- Job: carry twelve cables across the top of a mobile robot's battery, from front to rear, so that none lies on the battery.
- Datum: middle of the battery's top face; x across, y to the rear, z up, in mm.
- Battery: 170 wide, 250 long. It is removed downward.
- Two power plugs enter its top from above at (-20, 105) and (8, 105), each 14 × 7; a small plug at (6, 119).
- Steel frame cheeks, with inner faces at x = ±120, stand on both sides and reach z = 32.5.
- Posts of 25 diameter stand at x = ±103, y = -120, -70 and 120.
- The wheel motors' cables rise between battery and cheeks, at y = 10 to 45.
- Load: the cables' own weight, and a hand during wiring.
- Indoors, dry. 100 a year.

The battery leaves downward, so the bridge can be a fixed part of the frame. I make it a flat 2 mm plate, laser-cut from S235, welded to the cheeks and painted with them. It needs no bends: its underside lies 4 mm above the battery.

The body is 170 × 228 mm and stays 5.5 mm clear of the posts. Two tabs on each side, 30 and 28 mm wide, reach out to the cheeks. They lie between the posts, and the 90 mm gap between them lets the wheel motors' cables come up.

A notch in the rear edge, 55 mm wide and 23 mm deep, leaves both power plugs free to be pulled from above. The small plug lies behind the plate's end. The cables weigh little, so 2 mm is ample over this span.

The model, in CadQuery:

```python
"""Cable bridge. Welded between the cheeks; it carries the cables over the battery.

Here z is counted from the floor: the battery's top face, the datum, is at z = 160. x and y are as from the datum.
"""

import cadquery as cq

CHEEK_X = 120
BATTERY_W, BRIDGE_T, BRIDGE_TOP = 170, 2, 166

half, end = BATTERY_W / 2, 114
x0, x1, y = -20, 8, 105  # the battery's sockets: out, charge

bridge = cq.Workplane("XY", origin=(0, 0, BRIDGE_TOP - BRIDGE_T)).rect(BATTERY_W, 2 * end).extrude(BRIDGE_T)
for a, b in ((-48, -18), (72, 100)):
    tabs = (
        cq.Workplane("XY", origin=(0, (a + b) / 2, BRIDGE_TOP - BRIDGE_T))
        .rect(2 * CHEEK_X, b - a)
        .extrude(BRIDGE_T)
    )
    bridge = bridge.union(tabs)

bridge = (
    bridge.edges("|Z")
    .filter(lambda e: abs(abs(e.Center().x) - half) < 0.01 and abs(e.Center().y) < end - 1)
    .fillet(3)
)
bridge = bridge.edges("|Z and (<Y or >Y)").fillet(6)

notch = (
    cq.Workplane("XY", origin=(x0 - 15, y - 14, BRIDGE_TOP - BRIDGE_T - 1))
    .rect(x1 + 12 - (x0 - 15), 50, centered=False)
    .extrude(BRIDGE_T + 2)
    .edges("|Z and <Y")
    .fillet(4)
)

result = bridge.cut(notch)
```
